Cables rise through the greased waist joint of a robot, and a fixed guard, 1,000 a year, must keep the grease out of their passage and give a rotary lip seal its running surface. Heights count from the floor of a recess in the base, 70 mm across and 4 mm deep, below which a 60 mm hole runs down to −16 mm, where a cable liner's flange closes it; the liner, 53.6 mm across, passes up inside the guard to +133 mm. A reducer's fixed carrier is screwed down over the recess and has a 60 mm bore from +4 to +52 mm with a lead-in at its mouth, then a sleeve of 63 mm bore spins round the guard, and the seal, for a 60 mm shaft, sits in the turret from +118 to +126 mm and is lowered over the guard's end; in service it turns ±165° at up to 184°/s.

A lip seal needs a smooth, round track. At 184°/s it slides at only 0.1 m/s, so C45 steel will do without hardening. It is turned from thick tube and ground to 59.96 mm above the flange. That leaves about 1.5 mm to the spinning sleeve. The 54 mm bore passes the liner.

A flange 69 mm across and 3.9 mm thick lies in the 4 mm recess. The carrier traps it, and the missing 0.1 mm lets the screwed faces meet first. An O-ring groove at +18 mm, inside the carrier's bore, seals the joint, and the ring's grip keeps the tube from turning. The groove is 1.6 mm deep for a 2 mm cord and leaves 1.4 mm of wall, the thinnest place but for the chamfered ends.

The tube runs from −15 to +132 mm. Its last 5 mm taper in by 1.4 mm on the radius, about 15°, so that the seal's lip opens over the end without being cut. The taper starts above the seal's seat. The surface is blackened.

CAD program (build123d, mm):

```python
"""Waist tube. Here z counts from the underside of the robot's base: the recess floor, from which the brief's heights count, is z = 142."""

import math
from typing import NamedTuple
from build123d import *

PITCH = {3: 0.5, 4: 0.7, 5: 0.8, 6: 1, 8: 1.25, 10: 1.5, 12: 1.75, 14: 2}
FIT = 0.04  # off the diameter of a pilot
STACK = 0.1  # a trapped flange is so much thinner than its recess, so that the screwed faces seat
LEAD_IN = 0.5


def up(x, y, z):
    return Plane((x, y, z), (1, 0, 0), (0, 0, 1))


def polar(radius, angle, centre=(0, 0)):
    return centre[0] + radius * math.cos(math.radians(angle)), centre[1] + radius * math.sin(math.radians(angle))


def ring(circle, count, start=0):
    return [polar(circle / 2, start + 360 * k / count) for k in range(count)]


class Holes(NamedTuple):
    """Like holes that go into a face. kind: plain, tapped, reamed or sunk."""
    face: Plane
    spots: list
    d: float
    depth: float
    kind: str = "plain"
    through: bool = True
    above: float = 0  # a curved or sloping wall may stand so far over the face

    @property
    def drilled(self):
        """How deep the drill's full diameter goes."""
        return self.depth + (0 if self.through else math.ceil(2 * PITCH[self.d]) if self.kind == "tapped" else 0.6 * (self.kind == "reamed"))

    @property
    def pointed(self):
        """It is drawn with the cone of a 118 degree drill."""
        return not self.through and self.kind in ("plain", "reamed")

    @property
    def places(self):
        return [self.face.location * Pos(u, v) for u, v in self.spots]


class Seat(NamedTuple):
    """A stepped bore in a machined face: (diameter, depth) of each step. Steps in fits locate something, and have a lead-in."""
    face: Plane
    steps: list
    fits: tuple = ()

    def floor(self, step):
        return self.face.offset(-self.steps[step][1])


def chamfered(profile):
    """A turned profile of (radius, z) corners; a third number chamfers that corner."""
    points = []
    for k, p in enumerate(profile):
        if len(p) == 2:
            points.append(p)
            continue
        for q in (profile[k - 1], profile[(k + 1) % len(profile)]):
            share = p[2] / math.dist(p[:2], q[:2])
            points.append((p[0] + (q[0] - p[0]) * share, p[1] + (q[1] - p[1]) * share))
    return points


def turn(profile, plane=Plane.XY, mode=Mode.ADD):
    """Revolves a profile about the plane's normal."""
    section = Face(Wire.make_polygon([plane.from_local_coords((r, 0, z)) for r, z in chamfered(profile)]))
    revolve(section, Axis(plane.origin, plane.z_dir), mode=mode)


def tube(inner, outer, z0, z1):
    return [(inner / 2, z0), (outer / 2, z0), (outer / 2, z1), (inner / 2, z1)]


class Reducer(NamedTuple):
    """The input side of the case's flange is z = 0, and the output looks to +z."""
    flange: float
    thick: float
    pilot: float
    back: float
    body: float
    front: float
    output: float
    face: float
    spots: list  # of the case's screws
    screw: int
    output_spots: list
    output_screw: int
    output_depth: float

    @property
    def output_holes(self):
        return Holes(up(0, 0, self.face), self.output_spots, self.output_screw, self.output_depth, "tapped", False)


J1_UNIT = Reducer(222, 24, 0, 0, 182, 70, 150, 76, ring(204, 8, 22.5), 10, ring(120, 9), 10, 22)
O_GROOVE = (1.6, 2.8)
DECK_UNDER, DECK_TOP = 126, 150
J1_TUBE_BORE, J1_TUBE, J1_TUBE_FLANGE, J1_TUBE_TOP = 54, 60, 69, 274
BASE_SEAT = Seat(up(0, 0, DECK_TOP), [(J1_UNIT.output, 4), (J1_TUBE_FLANGE + 1, 8), (J1_TUBE, DECK_TOP - DECK_UNDER)], (J1_UNIT.output, J1_TUBE))
SEAL_RAMP, SEAL_RAMP_RISE = 5, 1.4  # 15 degrees: in the carrier's mouth for the tube's O-ring, and on the tube's end for the lip seal
WAIST_TUBE_FROM, WAIST_TUBE_SEAT = DECK_UNDER + 1, BASE_SEAT.floor(1).origin.Z
WAIST_TUBE = [(J1_TUBE_BORE / 2, WAIST_TUBE_FROM, 1.5), ((J1_TUBE - FIT) / 2, WAIST_TUBE_FROM, LEAD_IN), ((J1_TUBE - FIT) / 2, WAIST_TUBE_SEAT), (J1_TUBE_FLANGE / 2, WAIST_TUBE_SEAT),
              (J1_TUBE_FLANGE / 2, WAIST_TUBE_SEAT + 4 - STACK), ((J1_TUBE - FIT) / 2, WAIST_TUBE_SEAT + 4 - STACK), ((J1_TUBE - FIT) / 2, J1_TUBE_TOP - SEAL_RAMP),
              (J1_TUBE / 2 - SEAL_RAMP_RISE, J1_TUBE_TOP), (J1_TUBE_BORE / 2, J1_TUBE_TOP, LEAD_IN)]
TUBE_O_RING_Z = 160  # it seals the tube in the carrier, and keeps it from turning


def o_groove(d, z):
    turn(tube(d - 2 * O_GROOVE[0], d + 2, z - O_GROOVE[1] / 2, z + O_GROOVE[1] / 2), mode=Mode.SUBTRACT)


with BuildPart() as guard:
    turn(WAIST_TUBE)
    o_groove(J1_TUBE, TUBE_O_RING_Z)

result = guard.part
```
